A small depth camera looks forward from the front edge of a robot's 5 mm steel deck, and needs a holder, 2,400 a year. Measured from the deck's top front edge, the camera's flat back stands 5.7 mm ahead, with two M3 threads 26 mm apart and 10 mm down; the deck offers two M3 threads 26 mm apart, 7 mm behind the edge. A cover lies 6 mm above the deck, a screwdriver must pass through a 10 mm hole centred 14 mm behind the edge, midway between the threads, and the camera weighs only 20 g.

With 20 g to carry, stiffness is no problem and 1.5 mm steel is enough. It is laser cut, bent once, tumbled and zinc plated.

The bracket lies on the deck and hangs over its edge. Sheet and M3 screw heads together rise about 3.2 mm, inside the 6 mm under the cover. The hanging flange is 40 mm wide and reaches 15.5 mm below the deck's top, which leaves 5.5 mm under the centres of the camera's holes. It stands 4.2 mm clear of the deck's edge.

A notch 12 mm wide and 5 mm deep in the rear edge keeps the screwdriver's way open. All four holes are 3.4 mm, so the camera can be squared up before the screws are tightened.

CAD program (CadQuery, mm):

```python
"""Camera bracket. It lies on the deck and hangs down over its front edge.

The deck's top front edge runs along x at y = 240, z = 189; +y points forward and +z up.
"""

import cadquery as cq

SIDES = (-1, 1)  # left, right
CLEAR = {3: 3.4, 4: 4.5, 5: 5.5, 6: 6.6, 8: 9, 10: 11}  # ISO 273 medium
WALL = 3  # of the plastic skirt that stands ahead of the camera
DEPTH_Z = 179
DEPTH_Y = 260
DECK_T = 5
THIN = 1.5
DECK_Z = 184
DECK_TOP = DECK_Z + DECK_T
DEPTH_CAMERA, DEPTH_SCREWS = (66, 11, 14), [(s * 13, 233) for s in SIDES]  # its flat face lies right behind the skirt's wall
DEPTH_BACK = DEPTH_Y - WALL - 0.3 - DEPTH_CAMERA[1]

fold, (x, y) = DEPTH_BACK - 2 * THIN, DEPTH_SCREWS[1]
top = cq.Workplane("XY", origin=(0, 0, DECK_TOP))
back = cq.Workplane("XZ", origin=(0, DEPTH_BACK, 0))

# The bent sheet, seen from the side
bracket = (
    cq.Workplane("YZ")
    .moveTo(y - 6, DECK_TOP)
    .lineTo(y - 6, DECK_TOP + THIN)
    .lineTo(fold, DECK_TOP + THIN)
    .tangentArcPoint((2 * THIN, -2 * THIN))
    .lineTo(DEPTH_BACK, DECK_TOP + THIN - 17)
    .lineTo(DEPTH_BACK - THIN, DECK_TOP + THIN - 17)
    .lineTo(DEPTH_BACK - THIN, DECK_TOP - THIN)
    .tangentArcPoint((-THIN, THIN))
    .close()
    .extrude(x + 7, both=True)
)

# Notch between the deck screws
bracket = bracket.cut(top.center(0, y - 6).rect(12, 10).extrude(THIN))

# Screw holes for the deck and the camera
bracket = bracket.cut(top.pushPoints(DEPTH_SCREWS).circle(CLEAR[3] / 2).extrude(THIN))
bracket = bracket.cut(back.pushPoints([(s * x, DEPTH_Z) for s in SIDES]).circle(CLEAR[3] / 2).extrude(THIN))

result = bracket
```
